Beside the upright screen of a mobile robot stands a 30×60 mm steel tube that ends 1,852 mm above the floor, and one outer skin should hide it with the screen's driver boards and also reach over the screen to house camera and microphones; 150 a year. With zero at the tube's outer front edge and heights from the floor, a glass seat runs from the tube to 87 mm with its glass side 10.85 mm back, and the screen shows from 88.5 mm and ends 1,765 high; it stands on the deck and must carry nothing. The camera needs a 138×37 window at 297.5 mm, 1,813 high, four microphones sit 25 mm apart about 160.5 mm, 1,815 high, the housing's lid lies at 411, and separate covers close the back on the tube's rear face.

Column and overhead bar share one face, so no seam shows in front. It is a single 1.5 mm DC01 sheet cut as an upside-down L, 90 mm wide in both arms, and its bar ends 399 mm from the column's outer edge.

Five flanges are folded back. The three outer ones are 63 mm deep: the tube's 60 plus the skin and the cover behind. They make the bar a stiff channel. The two beside the screen are only 12.35 mm, level with the seat's glass side.

The bar's underside is at 1,767, so 2 mm of air keeps it off the screen. In the inner corner, the blanks of the two short flanges would overlap, and both stop about 11 mm short of it. The lower end runs 15 mm below the lid's top, which hides its cut edge.

The part in build123d (millimetres):

```python
"""Column shell. Column and bar share one face, which lies on z = 0 with its flanges up. Its y is the height from the floor. The tube's outer front edge lies at x = 390.5, z = 1.5, and x falls toward the screen."""

import math
from build123d import *

SKIN, SKIN_R = 1.5, 1.5
SEAM = 0.2
ROOM = 1  # between rolled, folded or welded pieces that pass each other
HEIGHT, COLUMN_X, COLUMN_W, BAR_END, SCREEN_TOP = 1857, -392, 90, 7, 1765
COLUMN_FRONT, COLUMN_Z = -20, 396
CORE_D = 60
COLUMN_IN = COLUMN_X + COLUMN_W
COLUMN_BACK = COLUMN_FRONT + CORE_D + 2 * SKIN
WINDOW_X, WINDOW_Z, WINDOW_L, WINDOW_H = -93, 1813, 138, 37
MIC_X, MIC_Z, MIC_D, MIC_PITCH, MICS = -230, 1815, 10, 25, 4
GLASS_Y = -5
PAD_FITTED = 2.65
SEAT_Y = GLASS_Y - PAD_FITTED


def row(count, pitch, about=0):
    return [about + (k - (count - 1) / 2) * pitch for k in range(count)]


def folded(plane, points, t, r):
    """The section of a folded sheet, by the corners of its middle line."""
    with BuildSketch(plane) as section:
        with BuildLine():
            FilletPolyline(points, radius=r + t / 2)
        trace(line_width=t)
    return section.sketch


def outline(points, plane=Plane.XY):
    with BuildSketch(plane) as face:
        with BuildLine():
            Polyline(points, close=True)
        make_face()
    return face.sketch


def span(x0, x1, y0, y1, plane=Plane.XY, r=0):
    """A rectangle by its limits."""
    with BuildSketch(plane) as face:
        with Locations(((x0 + x1) / 2, (y0 + y1) / 2)):
            RectangleRounded(abs(x1 - x0), abs(y1 - y0), r) if r else Rectangle(abs(x1 - x0), abs(y1 - y0))
    return face.sketch


BAR_Z = SCREEN_TOP + 2 * ROOM  # the glass stands on the deck, and the bar must not bear on it


def flange(a, b, depth, closes=(0, 0)):
    """A flange from a to b of a face in XY that lies to its left: the bend's section, and the leg's, which may run on past both ends to close a corner."""
    along, fold = (Vector(b) - Vector(a)).normalized(), SKIN + SKIN_R
    out = along.cross(Vector(0, 0, 1))
    bend = folded(Plane(Vector(a), out, -along), [(-1, SKIN / 2), (fold - SKIN / 2, SKIN / 2), (fold - SKIN / 2, fold + 1)], SKIN, SKIN_R)
    leg = span(fold - SKIN, fold, fold, depth, Plane(Vector(a) - along * closes[0], out, -along))
    return [(bend, math.dist(a, b)), (leg, math.dist(a, b) + sum(closes))]


fold, deep, shallow = SKIN + SKIN_R, COLUMN_BACK - COLUMN_FRONT, SEAT_Y - COLUMN_FRONT
outer, inner, end, top, under = -COLUMN_X - fold, -COLUMN_IN + fold, -BAR_END + fold, HEIGHT - fold, BAR_Z + fold
mitre, butt = shallow + 2, SKIN_R - SEAM
with BuildPart() as shell:
    extrude(outline([(inner, COLUMN_Z), (outer, COLUMN_Z), (outer, top), (end, top), (end, under), (inner, under)]), SKIN)
    extrude(outline([(inner, under), (inner - mitre + SKIN, under), (inner - mitre + SKIN, under - fold), (inner - fold, under - fold), (inner - fold, under - mitre + SKIN), (inner, under - mitre + SKIN)]), SKIN, dir=(0, 0, 1))
    for edge in (((outer, COLUMN_Z), (outer, top), deep, (0, butt)), ((outer, top), (end, top), deep, (fold, fold)), ((end, top), (end, under), deep, (butt, fold)),
                 ((end, under), (inner - mitre, under), shallow, (butt, 0)), ((inner, under - mitre), (inner, COLUMN_Z), shallow)):
        for section, length in flange(*edge):
            extrude(section, -length)
    with BuildSketch():
        with Locations((-WINDOW_X, WINDOW_Z)):
            Rectangle(WINDOW_L, WINDOW_H)
        with Locations(*[(-x, MIC_Z) for x in row(MICS, MIC_PITCH, MIC_X)]):
            Circle(MIC_D / 2)
    extrude(amount=SKIN, mode=Mode.SUBTRACT)

result = shell.part
```
